- Back cover of a mobile robot's torso, with its battery opening and emergency stop.
- Origin: the middle, at hip height; x left, y rearward, z up. The back's outer face is at y = 110.
- Battery, 80 x 50 mm, slides in through the back, centred at z = 128.4. Its door needs M3 threads at x = ±48, z = 146.
- Stop button at x = 0, z = 184, and power button at x = -50, z = 184: both have 16 mm threads and nuts 19 mm across flats. People hit the stop hard with a palm.
- Frame sides at x = ±97 with M3 threads at (y, z) = (60, 203) and (59, 122). The lower screw also holds a guard outside. Above z = 135 the frame ends at y = 92.
- A front cover ends at y = 53, and a top cover starts at z = 209.
- Outdoor use; 60 a year.

The blow on the stop button decides the inside. A 2.4 mm wall about 200 mm wide would flex under it, so two ribs run from side to side at z = 165 and 203, just above and below the buttons. They are 3 mm thick and 14 mm deep. That leaves room for the nuts between them and 1.6 mm to the frame behind.

ASA suits sun and rain, and printing avoids a large mould. The shell is printed on its back, so the openings lie flat on the bed and the ribs grow straight up.

The battery opening is 82 x 52 mm, 1 mm clear all round. Bosses beside it take M3 inserts for the door, since its screws are undone at every swap. The button holes are 16.3 mm.

Spacers inside the walls bear on the frame, so the side screws don't bend the cover.

The model, in OpenSCAD:

```openscad
// Rear shell.

$fn = 96;
eps = 0.01;

CLEAR = 3.4;      // M3
HEAD_ROOM = 6.2;  // M3
WALL = 2.4;
SEAM = 0.3;
TUB_X = 104;
TUB_BOTTOM = 98;
TUB_REAR = 110;
TUB_EDGE = 11;
TAIL = [[TUB_X, 62, TUB_BOTTOM], [TUB_X, 98, 135], [58, TUB_REAR, TUB_BOTTOM]];
COVER_LINE = 209;  // z of the white cover's lower edge
REAR_SEAM_Y = 53;
SHELL_SCREW = [60, 203];  // y, z
PANEL_SCREW = [59, 122];  // y, z
SHEET = 3;
CHASSIS_X = 97;
FLOOR_Z = TUB_BOTTOM + SHEET;
BATTERY = [80, 165, 50];
DOOR_SCREW = [48, 146];
STOP_AT = [0, 184];
POWER_BUTTON_AT = [-50, 184];
BUTTON_D = 16;
BACK_RIBS = [165, 203];  // they carry a blow on the stop button
BACK_RIB = [14, 3];

BATTERY_Z = FLOOR_Z + WALL + BATTERY[2] / 2;
DOOR_SCREWS = [for (s = [1, -1]) [s * DOOR_SCREW[0], DOOR_SCREW[1]]];

// Centre lines of the rounded edges
EDGE_X = TUB_X - TUB_EDGE;
EDGE_Y = TUB_REAR - TUB_EDGE;
EDGE_STEPS = 16;  // facets across a rounded edge

// The tail facet, moved in by the edge radius: tail_n * point = tail_d
tail_cross = cross(TAIL[2] - TAIL[0], TAIL[1] - TAIL[0]);
tail_n = tail_cross / norm(tail_cross);
tail_d = tail_n * TAIL[0] - TUB_EDGE;

// Where the side, the back and the tail meet, and the way down the tail's two edges
CORNER = [EDGE_X, EDGE_Y, (tail_d - tail_n[0] * EDGE_X - tail_n[1] * EDGE_Y) / tail_n[2]];
SIDE_EDGE = [0, tail_n[2] / tail_n[1], -1];
BACK_EDGE = [tail_n[2] / tail_n[0], 0, -1];


// A direction between the normals of the side (i), the back (j) and the tail (the rest)
function outward(i, j) =
    let (v = [sin(90 * i / EDGE_STEPS), sin(90 * j / EDGE_STEPS), 0]
             + sin(90 * (EDGE_STEPS - i - j) / EDGE_STEPS) * tail_n)
    v / norm(v);

// The point at height z on the line through p
function at_height(p, way, z) =
    let (t = (z - p[2]) / way[2])
    [p[0] + t * way[0], p[1] + t * way[1], z];

// Half of the tub's outline at a height below the corner
function tail_outline(r, front, z) = [
    [EDGE_X + r, front, z],
    for (i = [EDGE_STEPS:-1:0]) at_height(CORNER + r * outward(i, 0), SIDE_EDGE, z),
    for (j = [0:EDGE_STEPS]) at_height(CORNER + r * outward(0, j), BACK_EDGE, z),
];

// The convex body around the points and their mirror images
module hull_both_sides(half) {
    points = concat(half, [for (p = half) [-p[0], p[1], p[2]]]);
    hull()
        polyhedron(points, [for (i = [0:len(points) - 3]) [i, i + 1, i + 2]]);
}

// The rear of the torso with rounded edges, smaller all round by inset
module tub(inset, front, bottom, top) {
    r = TUB_EDGE - inset;
    hull_both_sides(concat(
        tail_outline(r, front, bottom),
        [for (i = [0:EDGE_STEPS], j = [0:EDGE_STEPS - i]) CORNER + r * outward(i, j)],
        [for (i = [0:EDGE_STEPS]) at_height(CORNER + r * outward(i, EDGE_STEPS - i), [0, 0, 1], top)],
        [[EDGE_X + r, front, top]]
    ));
}

module tub_wall() {
    land = tail_outline(TUB_EDGE - WALL, REAR_SEAM_Y - 1, TUB_BOTTOM + 1);
    difference() {
        tub(0, REAR_SEAM_Y, TUB_BOTTOM, COVER_LINE - SEAM);
        tub(WALL, REAR_SEAM_Y - 1, TUB_BOTTOM + 1, COVER_LINE + 1);
        // a land on the lower edge
        hull_both_sides(concat(land, [for (p = land) [p[0], p[1], TUB_BOTTOM - 1]]));
    }
}

// Places that look outward, on both sides of the torso
module on_side(x, spots) {
    for (s = [1, -1], p = spots)
        translate([s * x, p[0], p[1]]) rotate([0, s * 90, 0]) children();
}

module on_rear(spots) {
    for (p = spots)
        translate([p[0], TUB_REAR, p[1]]) rotate([-90, 0, 0]) children();
}

module plain_hole(d, depth) {
    translate([0, 0, -depth - eps]) cylinder(d = d, h = depth + 2 * eps);
}

module counterbore(sink, depth) {
    plain_hole(CLEAR, depth);
    translate([0, 0, -sink]) cylinder(d = HEAD_ROOM, h = sink + eps);
}

// Ribs inside the back, against a blow on the stop button
module back_ribs() {
    r = TUB_EDGE - 1;
    front = TUB_REAR - WALL - BACK_RIB[0];
    for (z = BACK_RIBS)
        translate([0, 0, z - BACK_RIB[1] / 2])
            linear_extrude(BACK_RIB[1])
                intersection() {
                    hull() {
                        for (s = [1, -1]) translate([s * EDGE_X, EDGE_Y]) circle(r);
                        translate([-EDGE_X - r, front])
                            square([2 * (EDGE_X + r), EDGE_Y - front]);
                    }
                    translate([-TUB_X, front]) square([2 * TUB_X, TUB_REAR - front]);
                }
}

module rear_shell() {
    difference() {
        union() {
            tub_wall();
            // Spacers that seat the shell on the chassis
            on_side(CHASSIS_X, [SHELL_SCREW, PANEL_SCREW])
                cylinder(r = 4.8, h = TUB_X - CHASSIS_X - 1);
            back_ribs();
            on_rear(DOOR_SCREWS)
                translate([0, 0, -6]) cylinder(r = 4.5, h = 6 - WALL / 2);
        }
        on_side(TUB_X, [SHELL_SCREW]) counterbore(1.8, TUB_X - CHASSIS_X);
        on_side(TUB_X, [PANEL_SCREW]) plain_hole(CLEAR, TUB_X - CHASSIS_X);
        on_rear(DOOR_SCREWS) plain_hole(4, 6);  // insert M3
        translate([0, TUB_REAR, BATTERY_Z])
            cube([BATTERY[0] + 2, 4 * WALL, BATTERY[2] + 2], center = true);
        on_rear([STOP_AT, POWER_BUTTON_AT]) plain_hole(BUTTON_D + 0.3, WALL);
    }
}

rear_shell();
```
